The lower of two plates that hold a jib's fixed hinge pin against its column. The datum is the hinge axis and the plate's top face.

- Column: 220 mm square tube with 20 mm corner radius, its axis 240 mm from the hinge axis, one corner pointing at the hinge. The plate is welded to it.
- Pin: its foot is 49.75 mm across, enters from above and passes through. It must still find its way in after welding has drawn the plates slightly.
- A ring 60 mm across stands on the top face round the pin. The boom turns 3 mm above that face.
- Two upright gussets, 12 mm thick and 64 mm apart, support the plate from the column to 40 mm past the hinge axis.
- Load at the pin: 36 kN level, in changing directions, and 20 kN down.
- Indoors; 120 a year.

A flat plate does this job, so it is laser-cut from 20 mm S355 and only the pin's hole is bored. The hole is 50 mm, which leaves 0.25 mm of play for weld draw, and a 1 mm chamfer on top leads the pin in. The pin presses on it with 36 kN / (50 × 19) = 38 MPa.

Round the hinge the plate is a nose of 60 mm radius. Pulled straight out, the section through the bore and two screw holes sees about 28 MPa; pushed sideways, the plate sees about 32 where the notch begins.

Towards the column it widens and is notched over the corner, with the tube's own 20 mm radius. Its two arms reach 148 mm along the faces, so the side load goes into long welds on two walls. Three 11 mm holes on a 42 mm radius hold the plate down while it is bored.

The part in build123d (millimetres):

```python
"""Pivot plate. The origin is on the hinge axis at the plate's underside, so the top face is at z = 20; the column is toward +Y."""

from math import acos, atan2, cos, hypot, radians, sin, sqrt
from build123d import *

COLUMN = 220
COLUMN_TURN = 45
COLUMN_R = 20
PIVOT_Y = -240
PIVOT_T, PIVOT_NOSE, PIVOT_GRIP, PIVOT_LAND = 20, 60, 105, 12
TAPER_BORE = 50
HEAD_SCREW_R = 42
CLEAR = {4: 4.5, 5: 5.5, 6: 6.6, 10: 11, 12: 13.5}
EDGE = 0.5
CUT = Mode.SUBTRACT


def rims(part, d, *heights):
    """The circular edges of that diameter at those heights."""
    circles = part.edges().filter_by(GeomType.CIRCLE)
    return [e for e in circles if abs(2 * e.radius - d) < 0.01 and any(abs(e.arc_center.Z - z) < 0.01 for z in heights)]


def outline(points):
    with BuildSketch() as face:
        with BuildLine():
            Polyline(*points, close=True)
        make_face()
    return face.sketch


def tangent(point, r, side):
    """Where a line from the point touches a circle about the origin."""
    angle = atan2(point[1], point[0]) + side * acos(r / hypot(*point))
    return r * cos(angle), r * sin(angle)


def both_sides(points):
    return [*points, *[(-x, y) for x, y in reversed(points)]]


HEAD_ANGLES = (90, 210, 330)
HEAD_SCREWS = [(HEAD_SCREW_R * cos(radians(a)), HEAD_SCREW_R * sin(radians(a))) for a in HEAD_ANGLES]
hole = TAPER_BORE
screw_hole = CLEAR[10]

heel = (PIVOT_GRIP, -PIVOT_Y - COLUMN / sqrt(2) + PIVOT_GRIP)
land = (heel[0] + PIVOT_LAND / sqrt(2), heel[1] - PIVOT_LAND / sqrt(2))
with BuildPart() as plate:
    with BuildSketch():
        add(outline(both_sides([tangent(land, PIVOT_NOSE, -1), land, heel])))
        Circle(PIVOT_NOSE)
        with Locations((0, -PIVOT_Y)):
            RectangleRounded(COLUMN, COLUMN, COLUMN_R, rotation=COLUMN_TURN, mode=CUT)
        Circle(hole / 2, mode=CUT)
        with Locations(*HEAD_SCREWS):
            Circle(screw_hole / 2, mode=CUT)
    extrude(amount=PIVOT_T)
    chamfer(rims(plate, hole, PIVOT_T), 2 * EDGE)

result = plate.part
```
